This is the housing of a rack power strip, and everything else is carried by it. Datum: the centreline of its open front face; depths run down from there.

A 436 mm row of plastic modules slides in from the ends. Their flanges are 40.2 mm wide and lie 1.5 to 4 mm deep. Their fronts are flush with the face and up to 36.2 mm wide. Parts behind them reach 41 mm deep, and 4 mm leads run 17 mm either side of centre, deeper than 28 mm.

A plate closes each end, held by two 2.9 x 9.5 tapping screws at ±18.7 mm, 22.5 mm deep. An M4 flush clinch stud stands on the back, 8 mm off centre and 12.5 mm from one end; it needs a plain, sharp 4 mm hole. It earths the housing, which has 240 V inside, through a lug on an 8 mm toothed washer.

A hand pushes on a 30 mm module with 150 N and pulls with 60 N. The rack leaves 44.45 mm across and 50 mm of depth. Keep it under 0.4 kg. 20,000 a year.

One constant section has to guide, hold and take screws, so I extrude it in 6063-T6, saw it to 436 mm and powder coat it. It is 44 x 45 mm with 2 mm walls and weighs about 0.33 kg.

The flanges run in a groove 41 mm wide and 2.8 mm high, which gives 0.4 mm play each side. A 1.2 mm lip holds them against a pull and a 1.5 mm ledge against a push. Half of 150 N on a 30 mm length of ledge gives 75 x 1.5 / 11.25 = 10 MPa. The mouth is 37 mm wide and clears the 36.2 mm fronts.

Each end screw forms its thread in a 2.3 mm port on the side wall. The port is open through a 1.3 mm slit, so the extrusion die needs no closed core there. The stud's hole is drilled at 4 mm and not countersunk, because the stud grips the sharp edge. Powder coated all over, the housing could be left without a sound earth, as the coat insulates. So I have the hole and a 10 mm circle round it on the inside masked before coating, and the stud clinched in afterwards. The stud and its 8 mm toothed washer then meet bare aluminium. A fine line runs along each side, 3.2 mm below the face.

The part in FreeCAD (millimetres):

```python
"""Channel. z = 0 is the outside of the back and the open front face is z = HEIGHT, so depths count down from there; y = 0 is mid-length."""

import math
import FreeCAD as App
import Part
from FreeCAD import Vector

WIDTH, HEIGHT, LENGTH = 44, 45, 436
CORNER_R, EDGE_R, MOUTH = 2, 0.4, 37
LINE_DOWN, LINE_R = 3.2, 0.3
WALL, LIP, LEDGE = 2, 1.2, 1.5
PORT_X, PORT_Z = 18.7, HEIGHT / 2
PORT_D, PORT_R, PORT_SLIT = 2.3, 2.4, 1.3
STUD_X = -8
EARTH_THREAD = 4
OUTLETS, PITCH = 12, 30
END_L, CARRIER_L, INLET_L, BLANK_L = 2.5, 21, 30, 20
SIDE_PLAY = 0.4
FLANGE_W = 40.2
DECK = 4
END_Y = LENGTH / 2
OUTLET_Y = [-END_Y + END_L + PITCH * (k + 0.5) for k in range(OUTLETS)]
CARRIER_Y = OUTLET_Y[-1] + (PITCH + CARRIER_L) / 2
INLET_Y = CARRIER_Y + (CARRIER_L + INLET_L) / 2
BLANK_Y = INLET_Y + (INLET_L + BLANK_L) / 2


def long_edges(shape):
    return [e for e in shape.Edges if math.isclose(e.Length, LENGTH, abs_tol=1e-5)]


groove_x = FLANGE_W / 2 + SIDE_PLAY
half = [
    (WIDTH / 2, 0),
    (WIDTH / 2, HEIGHT),
    (MOUTH / 2, HEIGHT),
    (MOUTH / 2, HEIGHT - LIP),  # grooves for the modules' flanges
    (groove_x, HEIGHT - LIP),
    (groove_x, HEIGHT - DECK),
    (MOUTH / 2, HEIGHT - DECK),
    (MOUTH / 2, HEIGHT - DECK - LEDGE),
    (WIDTH / 2 - WALL, HEIGHT - DECK - LEDGE),
    (WIDTH / 2 - WALL, WALL),
]
outline = half + [(-x, z) for x, z in reversed(half)]
points = [Vector(x, -END_Y, z) for x, z in outline]
channel = Part.Face(Part.makePolygon(points + points[:1])).extrude(Vector(0, LENGTH, 0))
channel = channel.makeFillet(EDGE_R, [e for e in long_edges(channel) if e.CenterOfMass.z > 1e-5])
channel = channel.makeFillet(CORNER_R, [e for e in long_edges(channel) if e.CenterOfMass.z < 1e-5])

# screw ports
bottom = Vector(PORT_X, -END_Y, PORT_Z - PORT_R)
top = Vector(PORT_X, -END_Y, PORT_Z + PORT_R)
arc = Part.Arc(bottom, Vector(PORT_X - PORT_R, -END_Y, PORT_Z), top).toShape()
sides = Part.makePolygon([top, top + Vector(PORT_R, 0, 0), bottom + Vector(PORT_R, 0, 0), bottom])
port = Part.Face(Part.Wire([arc] + sides.Edges)).extrude(Vector(0, LENGTH, 0))
bore = Part.makeCylinder(PORT_D / 2, LENGTH, Vector(PORT_X, END_Y, PORT_Z), Vector(0, -1, 0))
slit = Part.makeBox(PORT_X, LENGTH, PORT_SLIT, Vector(0, -END_Y, PORT_Z - PORT_SLIT / 2))
port = port.cut(bore).cut(slit)
port = port.makeFillet(
    EDGE_R,
    [
        e
        for e in long_edges(port)
        if math.isclose(abs(e.CenterOfMass.z - PORT_Z), PORT_SLIT / 2, abs_tol=1e-5)
    ],
)
channel = channel.fuse(port).fuse(port.mirror(Vector(0, 0, 0), Vector(1, 0, 0)))

line = Part.makeCylinder(LINE_R, LENGTH, Vector(WIDTH / 2, -END_Y, HEIGHT - LINE_DOWN), Vector(0, 1, 0))
channel = channel.cut(line).cut(line.mirror(Vector(0, 0, 0), Vector(1, 0, 0)))

# left sharp for the earth stud to clinch in; masked before coating, with a 10 mm circle round it on the inside
stud_hole = Part.makeCylinder(EARTH_THREAD / 2, WALL, Vector(STUD_X, BLANK_Y, 0))

result = channel.cut(stud_hole).removeSplitter()
Part.show(result)
```
